The pivots of a drone's tilting camera have 0.1 mm of play each, and the picture shakes when they rattle. We want a spring that always pushes the head upward: at least 1 N mm with the camera level, and no more than 2.5 N mm when it looks straight down, 90° further on. The servo, rated at 8 N mm, must still win easily.

Datum: the tilt axis, camera level.
- A 3.0 mm stub on the axis is free for 1.65 mm of its length.
- On the head, a 1.2 mm pin stands 4 mm below the axis. It swings aft as the camera tilts down.
- On the frame, the front face of a rib lies 2.0 mm aft of the axis, from 7 to 11 mm below it.

It is slipped on by hand from the side. 200,000 a year, indoors.

A torsion spring round the stub fits, since only 1.65 mm of length is free. It is close-wound from 0.25 mm spring steel wire. Fitted, with the camera level, it has 4.6 turns at a mean diameter of 3.8 mm and is 1.45 mm long, and the program draws it so. It must be coiled a quarter turn slacker, with 4.36 turns at a mean diameter of 4.02 mm: coiled as drawn, it would give nothing at level and only 1.1 N mm straight down.

Its rate is 206,000 × 0.25⁴ / (64 × 3.8 × 4.6) = 0.72 N mm per radian. Fitted a quarter turn tight, it gives about 1.1 N mm at level and 2.2 N mm straight down, so the torque never reaches zero. The wire's stress is then 32 × 2.2 / (π × 0.25³) = 1,430 MPa, about half of what such fine wire bears.

Tilting down winds the coils tighter, and their bore shrinks from 3.55 to about 3.35 mm, still clear of the stub. The frame's leg is 8.5 mm long and overlaps the rib by 1.5 mm. The head's leg, 4.2 mm, runs past the pin, so it cannot slip off as the coils wind.

The part in FreeCAD (millimetres):

```python
"""Tilt spring, drawn as fitted with the camera level; free, it has a quarter turn less. Tilting down winds it tighter.

z runs along the tilt axis toward the head, x points aft and y down; the origin lies level with the start of the outermost coil."""

import math
import FreeCAD as App
import Part
from FreeCAD import Vector

LUG_R = 4
LUG_PIN_D = 1.2
SPRING_WIRE = 0.25
SPRING_R = 1.9
SPRING_PITCH = 0.26
SPRING_LEGS = (8.5, 4.2)
SPRING_WRAP = 4 * 360 + 270 - math.degrees(math.acos((SPRING_R + (SPRING_WIRE + LUG_PIN_D) / 2) / LUG_R))


def spring_path():
    """The wire's centre line: up the leg that bears on the frame, round the coils about z, and out along the leg that bears on the lug's pin."""
    coils = Part.makeHelix(SPRING_PITCH, SPRING_PITCH * SPRING_WRAP / 360, SPRING_R, 0, True).Edges[0]
    start, end = coils.valueAt(coils.FirstParameter), coils.valueAt(coils.LastParameter)
    start_dir, end_dir = coils.tangentAt(coils.FirstParameter), coils.tangentAt(coils.LastParameter)
    return [Part.makeLine(start - start_dir * SPRING_LEGS[0], start), coils, Part.makeLine(end, end + end_dir * SPRING_LEGS[1])]


path = spring_path()
leg = path[0]
profile = Part.Wire(Part.Circle(leg.valueAt(leg.FirstParameter), leg.tangentAt(leg.FirstParameter), SPRING_WIRE / 2).toShape())
spring = Part.Wire(path).makePipeShell([profile], True, True)

result = spring
Part.show(result)
```
